This part joins a robot's shoulder housing to the turning flange of its waist reducer and passes on a tilting moment of 440 N·m. With the reducer's flange face as zero, the reducer has a 147 mm flange below zero, a 115 mm body rising 10.5 mm and twelve M5 screws on a 132 mm circle, coming from below; the shoulder seats 13 mm up, with a 160 mm H7 bore, eight M6 threads on a 174 mm circle, the first 22.5° from +X, and a 5 mm dowel hole on the same circle at +X, while a dust seal's lip runs on a 190 mm diameter, two motor rails need M4 screws from below at x −58 and −49, y ±39, and two M4 posts stand at x 60, y ±35. With a lug on its −X side it must also push a stop tooth at 88 mm radius, which lies between 8.5 and 0.5 mm below zero and resists with up to about 4 kN; 300 are made a year.

Nearly every fit here is a circle round one axis, so I turn the plate from 6061-T6 and then drill it on the mill.

- The rim is 190 mm across and 13 mm thick, and the seal runs on it directly.
- A 3 mm spigot, 159.92 mm in diameter, centres the shoulder. A pressed dowel fixes its angle.
- The floor is 11 mm thick, which gives the M5 screws two diameters of thread. The tilting moment pulls the worst one with 4 × 440 / (12 × 0.132) = 1.1 kN.
- Heads of the M6 and rail screws are sunk into the underside. The M6 heads must pass over the stop tooth, and the reducer's flange seats over those of the rail screws, which therefore go in first.
- The stop lug starts as a turned ring, 7.5 mm high. The mill removes all but 12 mm of it, so the lug is one piece with the plate. At 4 kN on its tip, its root sees 4,000 × 7.5 / 276 = 109 MPa.

CAD program (CadQuery, mm):

```python
"""Waist plate."""

import cadquery as cq

LEAD_IN = 0.5
DECK_SEAT = 60
SKIRT_LOW = 119
LAND_R, PILOT_R = 95, 80  # seal land and pilot of the waist plate
DOWEL_D, DOWEL_HELD = 5, 9.5
UNIT_BOLTS, UNIT_THREAD, UNIT_BODY, UNIT_OUT_Z = 132, 5, 115, 46  # J1; its bearing allows a tilting moment of 580 N m, and J2 at its peak gives 440
UNIT_SCREWS = 12
WAIST_SEAT, WAIST_FLOOR, WAIST_BOLTS = DECK_SEAT + UNIT_OUT_Z, 11, 174
RAIL_Y = 39
RAIL_FEET = (-58, -49)
LUG_RADII = (82, 93.5)
LUG_W = 12
LUG_H = 7.5
POSTS = [(60, -35), (60, 35)]
CLEAR = {4: 4.5, 6: 6.6}
SLIP = 0.08  # the spigot is this much under its H7 bore
PIN_PRESS = 0.03

WAIST_T = SKIRT_LOW - WAIST_SEAT
TOP = WAIST_T + 3
BODY_R = UNIT_BODY / 2
SPIGOT_R = PILOT_R - SLIP / 2
RECESS_R = PILOT_R - 3

# each outer corner has a lead-in
plate = (
    cq.Workplane("XZ")
    .polyline([
        (BODY_R + LEAD_IN, 0),
        (LAND_R - LEAD_IN, 0),
        (LAND_R, LEAD_IN),
        (LAND_R, WAIST_T - LEAD_IN),
        (LAND_R - LEAD_IN, WAIST_T),
        (SPIGOT_R, WAIST_T),
        (SPIGOT_R, TOP - LEAD_IN),
        (SPIGOT_R - LEAD_IN, TOP),
        (RECESS_R + LEAD_IN, TOP),
        (RECESS_R, TOP - LEAD_IN),
        (RECESS_R, WAIST_FLOOR),
        (BODY_R + LEAD_IN, WAIST_FLOOR),
        (BODY_R, WAIST_FLOOR - LEAD_IN),
        (BODY_R, LEAD_IN),
    ])
    .close()
    .revolve(360, (0, 0), (0, 1))
)

# of the ring on its underside, only the stop lug stays
lug = (
    cq.Workplane("XZ")
    .polyline([
        (LUG_RADII[0], 0),
        (LUG_RADII[0], -LUG_H + LEAD_IN),
        (LUG_RADII[0] + LEAD_IN, -LUG_H),
        (LUG_RADII[1] - LEAD_IN, -LUG_H),
        (LUG_RADII[1], -LUG_H + LEAD_IN),
        (LUG_RADII[1], 0),
    ])
    .close()
    .revolve(360, (0, 0), (0, 1))
    .intersect(
        cq.Workplane("XY")
        .center(-(LAND_R + 2) / 2, 0)
        .box(LAND_R + 2, LUG_W, 4 * LUG_H)
    )
)
plate = plate.union(lug)

underside = cq.Workplane(cq.Plane(origin=(0, 0, 0), xDir=(1, 0, 0), normal=(0, 0, -1)))
plate = (
    plate.copyWorkplane(underside)
    # shoulder screws
    .polarArray(WAIST_BOLTS / 2, 22.5, 360, 8)
    .cboreHole(CLEAR[6], 11, 6.2)
    # rail screws
    .pushPoints([(x, y) for x in RAIL_FEET for y in (-RAIL_Y, RAIL_Y)])
    .cboreHole(CLEAR[4], 7.5, 4.5)
    # reducer screws
    .polarArray(UNIT_BOLTS / 2, 15, 360, UNIT_SCREWS)
    .hole(UNIT_THREAD)
    # bracket posts
    .pushPoints(POSTS)
    .hole(4)
)

# shoulder dowel, pressed into a reamed hole with a drilled run-out
plate = (
    plate.copyWorkplane(cq.Workplane("XY", origin=(0, 0, WAIST_T)))
    .pushPoints([(WAIST_BOLTS / 2, 0)])
    .hole(DOWEL_D - PIN_PRESS, DOWEL_HELD)
    .pushPoints([(WAIST_BOLTS / 2, 0)])
    .hole(DOWEL_D - PIN_PRESS - 0.2, DOWEL_HELD + 1)
)

result = plate
```
